- Outer left wing of a survey drone that cruises at 17 m/s.
- Datum: aircraft centreline; x aft, y outboard, z up.
- Root rib at y 322: chord 293 mm from x -3, z 178, set at 5.5°.
- Carbon spars: 12 mm at x 62, z 182, to y 890; 10 mm at x 185, z 170, to y 445.
- Aileron: hinge line from x 203, y 568 to x 176, y 948; ±20°. Hinge legs, 3 x 11 mm, at y 584, 700, 816 and 932. Servo of 29 x 12 x 30 mm, with an 80 mm pushrod at y 719.
- Airspeed probe in a 7 mm holder at y 775, with its sensor behind.
- Tip light, 34 x 12 x 12 mm, ending at y 1,065. Leads run from the root.
- Lift: 83 N at 3 g.
- Light, and repairable with glue. 100 a year.

The spars take the bending, so the wing itself must hold its shape, pass the lift to them and weigh little. Moulded bead foam does this, repeats well at 100 a year and can be glued after a knock.

The section is about 13% thick, which gives roughly 38 mm of depth at the root for spars and leads. The chord tapers to 203 mm at y 952, and a raked tip rises to y 1,062.

The mould parts along the chords, so everything inside opens downward. Bays with 1° of draft leave an upper skin of 5.2 mm and 5 mm ribs, thick enough for the beads to fill. A separate panel closes them in a 2 mm recess. Each spar drops into a saddle from below, against a 5 mm web on its front side.

About 16 mm of foam stays ahead of the aileron's recess for the hinge legs. Hinge and probe holes run across the mould's draw, so they are drilled in a jig.

CAD program (FreeCAD, mm):

```python
"""Wing left. Drawn as the right wing, with y outboard, then mirrored: the finished piece lies at negative y."""

import FreeCAD as App
import Part
from FreeCAD import Vector
from math import radians, sqrt, tan


class Row:
    def __init__(self, y, x, z, chord, incidence, thick):
        self.y, self.x, self.z = y, x, z
        self.chord, self.incidence, self.thick = chord, incidence, thick


class Tube:
    def __init__(self, x, z, d, start, end):
        self.x, self.z, self.d, self.start, self.end = x, z, d, start, end


SPAN = 2130
GLUE = 0.1  # bond line round a glued piece
FOAM_WALL, FOAM_DRAFT = 5, 1  # least wall and draft of the mouldings
EDGE = 3.2  # trailing edge
RIB_OUT = 322
ROOT = Row(RIB_OUT, -3, 178.3, 293, 5.5, 1)
WING_TIP = [Row(*r) for r in [(952, 22, 180.5, 203, 5.5, 1), (976, 25, 181, 198, 5.3, 1), (997, 37, 182.5, 185, 5, 1), (1019, 66, 185, 158, 4.7, 1),
                              (1039, 105, 188, 127, 4.5, 1), (1054, 149, 191.5, 91, 4.6, 1.1), (1062, 186, 194, 58, 6.5, 1.2)]]
WING = (ROOT, WING_TIP[0])
WING_ROOF, PANEL = 5.2, 2  # the wing's upper skin, measured upright, and its lower panel
WING_BAYS = [(328, 440), (445, 556), (561, 683), (733, 840), (845, 946)]
MAIN_SPAR, REAR_SPAR = Tube(62, 182, 12, 130, 890), Tube(185, 170, 10, 185, 445)  # both run on inboard of the root, into sleeves in the aircraft's centre wing; the main spar reaches further, and enters first
PITOT_Y = 775
HOLDER_D = 7
PITOT_HOLE_DEPTH = 28
LIGHT = App.Placement(Vector(208, SPAN / 2 - 6, 194.5), App.Rotation(Vector(0, 1, 0), 5))
LIGHT_SIZE = (34, 12, 12)
AILERON_START, AILERON_END = (203, 568), (176, 948)
AILERON_HORN = 719
AILERON_HINGES = (584, 700, 816, 932)
HINGE_D, HINGE_LEG, HINGE_GAP = 3, 11, 0.6
HORN_EYE = (2, -17)
HORN_X = 12
SERVO_ARM = 15
PUSHROD = 80
Y = Vector(0, 1, 0)
Z = Vector(0, 0, 1)


def brick(x0, x1, y0, y1, z0, z1):
    return Part.makeBox(x1 - x0, y1 - y0, z1 - z0, Vector(x0, y0, z0))


def drilled(d, at, along, depth):
    """A blind hole, with the drill's point."""
    way = Vector(along).normalize()
    point = Part.makeCone(d / 2, 0, 0.3 * d, at + way * depth, way)
    return Part.makeCylinder(d / 2, depth + 1, at - way, way).fuse(point)


def facing(at, z, x):
    """The place of a piece whose z axis points that way."""
    return App.Placement(at, App.Rotation(x, z.cross(x), z, "ZXY"))


def spot(place, *point):
    return place.multVec(Vector(*point))


def foil_point(row, u, side):
    """The point at the fraction u of the chord on the upper (1) or lower (-1) face, or midway (0)."""
    if not side:
        return (foil_point(row, u, 1) + foil_point(row, u, -1)) * 0.5
    half = 5 * (0.2969 * sqrt(u) - 0.126 * u - 0.3516 * u ** 2 + 0.2843 * u ** 3 - 0.1036 * u ** 4)  # NACA four-digit thickness
    if side > 0:
        rise, edge = 0.12 * half + 0.044 * (1 - ((u - 0.33) / (0.33 if u < 0.33 else 0.67)) ** 2), 1
    else:
        rise, edge = -0.033 * (1 - u) * sqrt(1 - max(1 - u / 0.08, 0) ** 2), 0  # flat from 8% of the chord
    return Vector(row.x + u * row.chord, row.y, row.z + row.chord * (rise * row.thick - u * tan(radians(row.incidence))) + edge * u * EDGE)


def row_at(panel, y):
    a, b = panel
    t = (y - a.y) / (b.y - a.y)
    between = lambda p, q: p + (q - p) * t
    return Row(y, between(a.x, b.x), between(a.z, b.z), between(a.chord, b.chord), between(a.incidence, b.incidence), between(a.thick, b.thick))


def on_skin(panel, x, y, side):
    row = row_at(panel, y)
    return foil_point(row, (x - row.x) / row.chord, side)


ROUND_FOIL = [((k / 20) ** 2, 1 if k < 0 else -1) for k in range(-20, 21)]  # from the trailing edge over the top and back


def foil(row):
    points = [foil_point(row, u, side) for u, side in ROUND_FOIL]
    curve = Part.BSplineCurve()
    curve.interpolate(Points=points, Parameters=[float(k) for k in range(len(points))])
    return Part.Wire([curve.toShape(), Part.makeLine(points[-1], points[0])])


def loft(wires, ruled):
    return Part.makeLoft(wires, True, ruled, False, 8)


def spline(points):
    curve = Part.BSplineCurve()
    curve.interpolate(points)
    return curve.toShape()


def bay_outline(row, x0, x1, roof, floor, lean):
    """A room inside a section, under a roof and over a floor of these thicknesses (a negative floor leaves it open).
    It narrows upward, and leans toward the tip (1) or the root (-1), so that it draws downward."""
    slope, low = tan(radians(FOAM_DRAFT)), foil_point(row, (x1 - row.x) / row.chord, -1).z
    depth = lambda x: (foil_point(row, (x - row.x) / row.chord, 1) - foil_point(row, (x - row.x) / row.chord, -1)).z - roof - floor
    cuts = lambda a, b: [(a + (b - a) * (k / 8) ** 1.5 - row.x) / row.chord for k in range(9)]
    leant = lambda p: p + Y * (lean * slope * (p.z - low))
    top = [leant(foil_point(row, u, 1) - Z * roof) for u in cuts(x0 + slope * depth(x0), x1 - slope * depth(x1))]
    bottom = [leant(foil_point(row, u, -1) + Z * floor) for u in cuts(x0, x1)]
    return Part.Wire([spline(top), Part.makeLine(top[-1], bottom[-1]), spline(bottom[::-1]), Part.makeLine(bottom[0], top[0])])


def groove(points, width, depth):
    """A cable groove from below, along points on a lower face."""
    section = [(-width / 2, -12), (width / 2, -12), (width / 2, depth), (-width / 2, depth), (-width / 2, -12)]
    return loft([Part.makePolygon([p + Vector(x, 0, z) for x, z in section]) for p in points], True)


def spar_hole(tube, start, end):
    """A spar's round-topped slot, open below."""
    half = tube.d / 2 + GLUE
    left, right = Vector(tube.x - half, start, tube.z), Vector(tube.x + half, start, tube.z)
    low_left, low_right = Vector(left.x, start, 150), Vector(right.x, start, 150)
    outline = Part.Wire([
        Part.Arc(left, Vector(tube.x, start, tube.z + half), right).toShape(),
        Part.makeLine(right, low_right),
        Part.makeLine(low_right, low_left),
        Part.makeLine(low_left, left),
    ])
    return Part.Face(outline).extrude(Vector(0, end - start, 0))


def hinge_frame(y):
    """On the hinge line at that station: x aft and level, y along the hinge; the linkage lies toward -z."""
    a, b = (on_skin(WING, *end, 0) for end in (AILERON_START, AILERON_END))
    way = (b - a).normalize()
    aft = Vector(way.y, -way.x, 0).normalize()
    return facing(a + (b - a) * ((y - a.y) / (b.y - a.y)), aft.cross(way), aft)


def flap_length():
    return (hinge_frame(AILERON_END[1]).Base - hinge_frame(AILERON_START[1]).Base).Length


def hinge_holes():
    """Where the hinges' legs go: at, along, depth."""
    places = [hinge_frame(y) for y in AILERON_HINGES]
    return [(spot(p, -HINGE_GAP, 0, 0), p.Rotation.multVec(Vector(-1, 0, 0)), HINGE_LEG) for p in places]


def linkage():
    """The hinge's frame at the horn, and the servo's axis in that frame."""
    frame = hinge_frame(AILERON_HORN)

    def height(x, side):
        p = spot(frame, x, 0, 0)
        return on_skin(WING, p.x, p.y, side).z - frame.Base.z

    drop, shaft = height(HORN_X, 0), height(-PUSHROD, -1) + 6
    eye = Vector(HORN_EYE[0], 0, HORN_EYE[1] + drop)
    x = eye.x - sqrt(PUSHROD ** 2 - (shaft - SERVO_ARM - eye.z) ** 2)
    return frame, Vector(x, 0, shaft)


def servo_pocket():
    frame, servo = linkage()
    body = brick(-8 - 29 / 2 - GLUE, -8 + 29 / 2 + GLUE, -19 - 30 / 2 - GLUE, -19 + 30 / 2 + GLUE, -24, 0)
    lugs = brick(-8 - 41 / 2, -8 + 41 / 2, -9.7 - 3, -9.7 + 3, -24, 0)
    arm = brick(-15, 15, 1 - 8, 1 + 8, -24, 0)
    pocket = body.multiFuse([lugs, arm]).removeSplitter()
    return pocket.translated(servo + Vector(0, 0, 6)).transformed(frame.toMatrix())


def flap_notch():
    return brick(-HINGE_GAP, 90, -1, flap_length() + 1, -40, 40).transformed(hinge_frame(AILERON_START[1]).toMatrix())


def panel_place():
    """The wing's flat underside."""
    a, b, c = on_skin(WING, 60, 400, -1), on_skin(WING, 160, 400, -1), on_skin(WING, 60, 900, -1)
    return facing(a, (b - a).cross(c - a), b - a)


def chord_x(y, u):
    return foil_point(row_at(WING, y), u, -1).x


def on_panel(x, y):
    p = panel_place().inverse().multVec(on_skin(WING, x, y, -1))
    return Vector(p.x, p.y, 0)


def hinge_x(y):
    return hinge_frame(y).Base.x


BAY_END, HINGE_STRIP, SPAR_SADDLE = 0.87, 17, 3.5  # share of the chord; foam ahead of the hinge line, and behind a spar's middle


def panel_sketch(grow):
    first, step, last = RIB_OUT - 2, WING_BAYS[1][1] + 5, WING_BAYS[-1][1] + 5
    outline = [(chord_x(first, 0.085), first), (chord_x(first, BAY_END) + 5, first), (chord_x(step, BAY_END) + 5, step), (hinge_x(step) - HINGE_STRIP + 4, step + 1),
               (hinge_x(last) - HINGE_STRIP + 4, last), (chord_x(last, 0.085), last)]
    points = [on_panel(x, y) for x, y in outline]
    return Part.Face(Part.makePolygon(points + [points[0]])).makeOffset2D(grow, 2)


def tip_lead():
    """The way of the light's lead under the tip."""
    over_panel = [on_skin(WING, 120, WING_BAYS[-1][1] + y, -1) + Vector(0, 0, PANEL + 1) for y in (-3, 8)]
    return over_panel + [foil_point(row, u, -1) + Vector(0, 0, 1) for row, u in zip(WING_TIP[1:5], (0.52, 0.55, 0.56, 0.6))] + [spot(LIGHT, -9, -9, -3), spot(LIGHT, -8, -4.4, -3)]


def wing_skin():
    """Straight between the panel's two rows, smooth through the tip's."""
    return loft([foil(row) for row in WING], True).fuse(loft([foil(row) for row in WING_TIP], False))


def wing_bay(ends, front, back):
    """A drafted bay, open below, between two stations and two lines along the span."""
    return loft([bay_outline(row_at(WING, y), front(y), back(y), WING_ROOF, -2, lean) for y, lean in zip(ends, (1, -1))], True)


def wing_rooms():
    """What the lower half of the wing's mould forms."""
    recess = panel_sketch(GLUE).extrude(Vector(0, 0, -8)).translated(Vector(0, 0, PANEL))
    rooms = [recess.transformed(panel_place().toMatrix())]
    # Each spar lies in a saddle under the roof, against a web on its front side
    web = lambda spar: spar.x - spar.d / 2 - GLUE - FOAM_WALL
    nose = lambda y: chord_x(y, 0.1)
    back = lambda y: hinge_x(y) - HINGE_STRIP if y > AILERON_START[1] - 10 else chord_x(y, BAY_END)
    for k, ends in enumerate(WING_BAYS):
        rooms.append(wing_bay(ends, nose, lambda y: web(MAIN_SPAR)))
        rooms.append(wing_bay(ends, lambda y: MAIN_SPAR.x + SPAR_SADDLE, back if k else lambda y: web(REAR_SPAR)))
    rooms.append(wing_bay(WING_BAYS[0], lambda y: REAR_SPAR.x + SPAR_SADDLE, back))
    beside_servo = (WING_BAYS[2][1] + FOAM_WALL, WING_BAYS[3][0] - FOAM_WALL)
    rooms.append(wing_bay(beside_servo, nose, lambda y: web(MAIN_SPAR)))
    for spar in (MAIN_SPAR, REAR_SPAR):
        rooms.append(spar_hole(spar, RIB_OUT - 2, spar.end + 1))
    rooms.append(groove([on_skin(WING, 84, y, -1) for y in (RIB_OUT - 2, 850)], 14, PANEL + 8))
    rooms.append(groove([on_skin(WING, 130, y, -1) for y in (RIB_OUT - 2, 335)], 24, PANEL + 19))
    rooms.append(groove([on_skin(WING, 62, y, -1) for y in (780, 820)], 34, PANEL + 10))
    rooms.append(groove([on_skin(WING, 95, y, -1) for y in (668, 740)], 20, PANEL + 7.5))
    rooms.append(groove(tip_lead(), 6, 1.4))
    rooms.append(servo_pocket())
    length, width = (v / 2 + GLUE for v in LIGHT_SIZE[:2])
    return rooms + [flap_notch(), brick(-length - 0.5, length + 0.5, -width, 20, -30, 30).translated(LIGHT.Base)]


def wing_holes():
    """Drilled after moulding: diameter, at, along, depth."""
    return [(HINGE_D + GLUE, *hole) for hole in hinge_holes()] + [(HOLDER_D + GLUE, foil_point(row_at(WING, PITOT_Y), 0, 1), Vector(1, 0, 0), PITOT_HOLE_DEPTH)]


def make_wing_right():
    wing = wing_skin()
    for room in wing_rooms():
        wing = wing.cut(room)
    for hole in wing_holes():
        wing = wing.cut(drilled(*hole))
    return wing.removeSplitter()


piece = make_wing_right()

result = piece.mirror(Vector(0, 0, 0), Y)
Part.show(result)
```
